An axle for the chain tensioner in a robot's shoulder; the yearly need is two.

Datum: inner face of the near side plate.
- Near plate: 8 mm thick, with a slot 8.2 mm wide. In it a jack screw pushes the axle sideways, at the plate's mid-thickness.
- Far plate: inner face at 58 mm, with a slot 5.5 mm wide, reachable from outside.
- Two ball bearings, 10 x 26 x 8 mm, side by side, run on the chain. Their common middle lies at 13 mm.
- A cover at 25 to 27 mm has a slot 10.6 mm wide and must slide off over the far end.

At peak the chain presses on the bearings with 1.4 kN. The axle shifts up to 17 mm when the chain is set, then stays clamped. It doesn't turn.

The load sits near one end. Between jack screw and far plate the span is 62 mm, so the jack takes 1.02 kN and the far end 0.38. Under the bearings the bending is 1,020 N x 17 mm / 98 mm³ = 177 MPa on a 10 mm round. That leaves aluminium little margin, so the axle is C45 steel, turned from bar and blackened.

An 8 mm spigot, 7.5 mm long, slides in the near slot and stops short of the plate's outer face. The next 21 mm are 10.005 mm in diameter, a light press fit. The bearings go on from the spigot's end up to a 13 mm collar, which sets them at 5 to 21 mm and ends before the cover.

Beyond the collar the axle is 10 mm again, so the cover slides off. It ends on the far plate's face with an M5 thread, 11 mm deep, for a clamping screw through the slot.

CAD program (FreeCAD, mm):

```python
"""Idler post. z = 0 is the spigot's free end; the datum, the near plate's inner face, lies at z = 7.5, and the far plate is up z."""

import FreeCAD as App
import Part
from FreeCAD import Vector

PITCH = {3: 0.5, 4: 0.7, 5: 0.8, 6: 1, 8: 1, 10: 1}  # M8 and M10 are fine
EDGE = 0.4  # lead-in on turned pieces
BEARINGS = {"6802": (15, 24, 5), "6801": (12, 21, 5), "688": (8, 16, 5), "625": (5, 16, 5), "6806": (30, 42, 7), "6000": (10, 26, 8), "F6800": (10, 19, 5)}
POST_THREAD = 11
CHEEK_Y = 29
SHOULDER_CHAIN_Y = -16
IDLER_BORE, _, IDLER_W = BEARINGS["6000"]
IDLER_SPIGOT = (8, 7.5)
IDLER_COLLAR = (13, 2.5)
IDLER_SEAT = CHEEK_Y + SHOULDER_CHAIN_Y + IDLER_W
IDLER_POST = [IDLER_SPIGOT, (IDLER_BORE + 0.005, IDLER_SEAT), IDLER_COLLAR, (IDLER_BORE, 2 * CHEEK_Y - IDLER_SEAT - IDLER_COLLAR[1])]
Z = Vector(0, 0, 1)


def tapped(shape, start, way, d, depth):
    """Blind threads, with the core drilled three pitches deeper."""
    thread = Part.makeCylinder(d / 2, depth, start, way)
    core = Part.makeCylinder((d - PITCH[d]) / 2, depth + 3 * PITCH[d], start, way)
    return shape.cut(thread).cut(core)


def stepped(steps, edge):
    """(radius, z) along a row of (diameter, length), with a lead-in on each outer corner."""
    points, z = [], 0
    for k, (d, length) in enumerate(steps):
        before, after = [steps[j][0] if 0 <= j < len(steps) else 0 for j in (k - 1, k + 1)]
        lead = [d - other >= 2 and length >= 1.5 for other in (before, after)]
        points += [(d / 2 - edge, z), (d / 2, z + edge)] if lead[0] else [(d / 2, z)]
        z += length
        points += [(d / 2, z - edge), (d / 2 - edge, z)] if lead[1] else [(d / 2, z)]
    return points


def length_of(steps):
    return sum(length for _, length in steps)


def lathe_section(steps):
    return section(stepped(steps, EDGE) + [(0, length_of(steps)), (0, 0)])


def section(points):
    """A face in the XZ plane, to be revolved about z."""
    corners = [Vector(r, 0, z) for r, z in points]
    return Part.Face(Part.makePolygon(corners + corners[:1]))


# its spigot slides in the near plate
part = lathe_section(IDLER_POST).revolve(Vector(0, 0, 0), Z, 360)
part = tapped(part, Vector(0, 0, length_of(IDLER_POST)), -Z, 5, POST_THREAD)

result = part
Part.show(result)
```
